- Top skin of the keypad on a laboratory slide stainer. Staff in wet gloves must feel each key through it, and liquid must not reach the switches.
- Datum: middle of the keypad; x right, y up.
- It lies on a clear spacer, 91 x 136 mm with 3 mm corners, which has an opening of 13 x 13.5 mm over every switch.
- 20 switches: x -33, -18, -3, 18 and 33; y -3, -18.5, -34 and -49.5. Their buttons stand 0.5 mm above the spacer, travel 0.25 mm and need 1.6 N.
- A display behind the spacer shows through a field of 62 x 33 mm at (0, 30.5).
- The keypad lies in a recess of 93 x 138 mm, whose edge is 0.4 mm above the spacer.
- A finger presses with up to about 4.5 N.
- Water, alcohols, xylene and dyes; 10 to 40 °C.
- Needed: 150 a year.

Gloved fingers need raised keys, and the switches need an unbroken skin. One PET film gives both: the keys are embossed in it on a simple tool, then window and outline are routed. PET stands alcohols and brief splashes of xylene.

- The film is 0.3 mm thick, so it can follow the button's 0.25 mm of travel.
- Each key is a 13 mm square, raised 0.5 mm. Its underside just meets the button, so there is neither lost travel nor preload.
- The keys' flanks slope to a top about 12 mm wide. Flat film of at least 2 mm between columns and 2.5 mm between rows lets a finger tell the keys apart.
- The outline matches the spacer's 91 x 136 mm. At least 6 mm of bonded film lies between any key and the edge, which keeps liquid out.
- The film's flat face ends 0.1 mm below the recess's edge, so a glove does not catch and peel it.
- The display's field is cut out. The clear spacer closes it from behind.

The model, in FreeCAD:

```python
"""Overlay."""

import math

import FreeCAD as App
import Part
from FreeCAD import Vector

KEYPAD_W = 91
KEYPAD_H = 136
KEYPAD_R = 3
KEY = 12
KEY_RISE = 0.5
KEY_PITCH = 15.5
FILM = 0.3
KEYS = [(x, -3 - row * KEY_PITCH) for row in range(4) for x in (-33, -18, -3, 18, 33)]
WINDOW, WINDOW_Y = (62, 33), 30.5


def rounded_rectangle(width, height, radius, centre):
    x, y = width / 2 - radius, height / 2 - radius
    corners = [(x, y, 0), (-x, y, 90), (-x, -y, 180), (x, -y, 270)]
    arcs = [
        Part.makeCircle(radius, centre + Vector(cx, cy, 0), Vector(0, 0, 1), a, a + 90)
        for cx, cy, a in corners
    ]
    edges = []
    for i, arc in enumerate(arcs):
        following = arcs[(i + 1) % 4]
        start = arc.valueAt(arc.LastParameter)
        end = following.valueAt(following.FirstParameter)
        edges += [arc, Part.makeLine(start, end)]
    return Part.Wire(edges)


def overlay_keys(inset):
    size = KEY + 1 - inset
    radius = 2 - inset / 2
    draw_in = KEY_RISE * math.tan(math.radians(40))
    keys = []
    for x, y in KEYS:
        base = Vector(x, y, FILM - inset)
        bottom = rounded_rectangle(size, size, radius, base)
        top = rounded_rectangle(
            size - 2 * draw_in,
            size - 2 * draw_in,
            radius - draw_in,
            base + Vector(0, 0, KEY_RISE),
        )
        keys.append(Part.makeLoft([bottom, top], True, True))
    return keys


outline = rounded_rectangle(KEYPAD_W, KEYPAD_H, KEYPAD_R, Vector(0, 0, 0))
window = rounded_rectangle(*WINDOW, 1, Vector(0, WINDOW_Y, 0))
film = Part.Face(outline).extrude(Vector(0, 0, FILM))
film = film.cut(Part.Face(window).extrude(Vector(0, 0, FILM)))

result = film.multiFuse(overlay_keys(0)).cut(overlay_keys(FILM)).removeSplitter()
Part.show(result)
```
